The throwing head of a tennis ball launcher hangs on one side of an upright steel plate and tilts about an axis square to it. This part holds the tilt bearings in that plate.

Datum: the tilt axis, with Z = 0 on the plate's face towards the head and Z positive away from the head.

- The plate is 5 mm thick, with a 20.2 mm hole and four 4.5 mm holes on a 30 mm circle.
- Bearings: two flanged dry bushes, bore 14, outside 16, length 12 with the 1 mm flange. There is a radius of up to 1 mm under the flange.
- The head's plate begins at Z -28, and a 2 mm thrust collar must fit before it.
- A stop passes 27 mm from the axis on the head's side.
- Each shot pushes with 300 N across the axis at Z -85.
- Make 4,000 a year.

The load hangs 85 mm out from the plate, so the bushes should stand far apart, and one of them on the head's side.

A collar 36 mm across and 15 mm long sits on the head's side. A slim 20 mm barrel runs 26 mm the other way, through the plate's hole. The bushes' middles come to Z -10 and 21, so the nearer takes 300 x 106/31 = 1.0 kN, or 6 MPa on its 14 x 12 mm. Its flange and the thrust collar end at Z -18, 10 mm before the head's plate, so it could stand nearer still, but at 6 MPa it need not.

The collar clears the stop by 9 mm. Its four M4 threads, about 21 mm apart, see some 600 N each from the 25.5 N m.

The barrel's 2 mm wall carries 726 N from the far bush, about 33 MPa at the plate, so free-cutting steel is enough. The barrel, collar and 16 mm bore are turned in one chucking, which keeps both bushes in line. The bore's mouths are chamfered 1 mm to clear the radius under the flanges.

CAD program (build123d, mm):

```python
"""Tilt hub. A collar that is screwed to the yoke's upright, and a slim barrel through it; each end takes a bush."""

import math
from build123d import *

TILT_COLLAR, TILT_BARREL, TILT_PCD = (36, 15), (20, 26), 30  # the tilt hub on each side of the yoke's inner face: (diameter, length)
BUSH = dict(bore=14, wall=1, length=12, flange=22, radius=1)  # ISO 3547 flanged bush, with its largest radius under the flange
UNDER = (Align.CENTER, Align.CENTER, Align.MAX)


def polar(radius, angle):
    return radius * math.cos(math.radians(angle)), radius * math.sin(math.radians(angle))


def ring(diameter, count=4, start=45):
    return [Pos(*polar(diameter / 2, start + 360 * k / count)) for k in range(count)]


TILT_SCREWS = ring(TILT_PCD)


def turned(profile):
    """A body of revolution about z from (radius, z) points."""
    with BuildPart() as body:
        with BuildSketch(Plane.XZ):
            Polygon(*profile, align=None)
        revolve(axis=Axis.Z)
    return body.part


def tilt_hub_profiles():
    """Outside and bore, from the barrel's end down to the collar's free face; z = 0 lies on the yoke.
    The bore's chamfers clear the radius under the bushes' flanges."""
    collar, barrel, seat = TILT_COLLAR[0] / 2, TILT_BARREL[0] / 2, BUSH["bore"] / 2 + BUSH["wall"]
    top, end, mouth = TILT_BARREL[1], -TILT_COLLAR[1], BUSH["radius"]
    outside = [(barrel - 0.5, top), (barrel, top - 0.5), (barrel, 0), (collar - 0.5, 0), (collar, -0.5), (collar, end + 0.5), (collar - 0.5, end)]
    return outside, [(seat + mouth, top), (seat, top - mouth), (seat, end + mouth), (seat + mouth, end)]


outside, bore = tilt_hub_profiles()
with BuildPart() as hub:
    add(turned(outside + bore[::-1]))
    with Locations(*TILT_SCREWS):
        Cylinder(2, TILT_COLLAR[1], align=UNDER, mode=Mode.SUBTRACT)

result = hub.part
```
